The vacuum chamber of our plasma cleaner needs a floor, 150 a year. Positions are mm from the middle of its front edge, y rearward.

The chamber is 190 wide inside. Side walls 12 thick stand on the floor, a door flange closes its front end at y 0, and a back plate 214 wide its rear end at y 212. The joints must hold down to 0.02 mbar, with 0.101 N/mm² of air outside.

Four ceramic posts, 40 across, stand inside at x ±65, y 26.5/170.5. An M4 screw pulls each down with 500 N. Together they bring in 200 W, for an hour at a time.

A heat sink 166 long, centred on y 125, lies against each side at x ±106.5. Its M4 screws enter level, 6 above the underside, at y 50/125/200.

Two brackets carry the floor from below: M4 at x ±86, y 65/185.

Oxygen, argon, nitrogen and CF4 plasma touches the upper face.

Heat decides the thickness here more than air pressure does. The floor is 12 mm 6061-T6 plate, 214 × 212 mm, with milled edges. It welds, conducts well and can meet the plasma bare.

- **Heat:** 100 W flows to each side over 42 mm. Through 212 × 12 mm of metal that costs 100 × 42 / (0.167 × 2,544) ≈ 10 K. Half the thickness would double it.
- **Pressure:** at the posts' seats 11.5 mm is left, and the stress is 0.34 × 0.101 × 190² / 11.5² ≈ 9 MPa.
- **Posts:** each has a seat 41 mm across and 0.5 mm deep, which places it and gives its end a flat face to pass heat.
- **Threads:** all are blind, so none can leak. Under the posts 1.8 mm remains below the drill's point, and above the bracket screws 2.3 mm.
- **Heat sinks:** their seats, 0.5 mm deep and 174 mm long, and the threads beside the seams are cut after welding, because welding moves the plate.

The part in OpenSCAD (millimetres):

```openscad
// Chamber floor.

$fn = 96;

eps = 0.01;

PITCH = 0.7;  // M4
BLIND = 7.6;  // depth of M4 threads that stop inside a wall
ROOM_W = 190;
ROOM_D = 222;
WALL = 12;
FLANGE_T = 10;
BODY_W = ROOM_W + 2 * WALL;
BODY_L = ROOM_D - FLANGE_T;
BRACKET_Y = 125;
BRACKET_SCREW_X = 86;
BRACKET_SCREW_PITCH = 120;
BRACKET_SCREWS = [for (s = [1, -1], t = [-1, 1]) [s * BRACKET_SCREW_X, BRACKET_Y + t * BRACKET_SCREW_PITCH / 2]];
TRAY_Y = 98.5;
STANDOFF_SEAT_D = 41;
STANDOFF_SUNK = 0.5;
STANDOFFS = [for (x = [-65, 65], y = [-72, 72]) [x, y]];
COOLER_SEAT_L = 174;
COOLER_SUNK = 0.5;
COOLER_SCREW_PITCH = 75;
COOLER_X = BODY_W / 2 - COOLER_SUNK;
COOLER_SCREW_Y = [for (k = [-1, 0, 1]) BRACKET_Y + k * COOLER_SCREW_PITCH];

// Diameter and depth of the hole for a tap; it goes 1.5 pitches further than the thread.
function core_hole(d, deep, pitch) =
    [round((d - pitch) * 10) / 10, round((deep + 1.5 * pitch + 0.04) * 10) / 10];

// A blind tapped hole from z = 0 downward.
module tapped(d, deep, pitch) {
    hole = core_hole(d, deep, pitch);
    core = hole[0];
    bottom = hole[1];
    rotate_extrude()
        polygon([
            [0, eps], [d / 2, eps], [d / 2, -deep], [core / 2, -deep],
            [core / 2, -bottom], [0, -bottom - 0.3 * core]
        ]);
}

// The plate, with the heat sinks' seats and threads in its edges.
module chamber_plate() {
    difference() {
        translate([-BODY_W / 2, 0, 0])
            cube([BODY_W, BODY_L, WALL]);
        for (side = [-1, 1]) {
            translate([side * COOLER_X, BRACKET_Y, WALL / 2])
                rotate([0, side * 90, 0])
                    translate([-WALL / 2 - eps, -COOLER_SEAT_L / 2, 0])
                        cube([WALL + 2 * eps, COOLER_SEAT_L + eps, COOLER_SUNK + eps]);
            for (y = COOLER_SCREW_Y)
                translate([side * COOLER_X, y, WALL / 2])
                    rotate([0, side * 90, 0])
                        tapped(4, BLIND, PITCH);
        }
    }
}

difference() {
    chamber_plate();
    for (p = STANDOFFS)
        translate([p[0], TRAY_Y + p[1], WALL - STANDOFF_SUNK]) {
            cylinder(d = STANDOFF_SEAT_D, h = STANDOFF_SUNK + eps);
            tapped(4, BLIND, PITCH);
        }
    for (p = BRACKET_SCREWS)
        translate([p[0], p[1], 0])
            rotate([180, 0, 0])
                tapped(4, BLIND, PITCH);
}
```
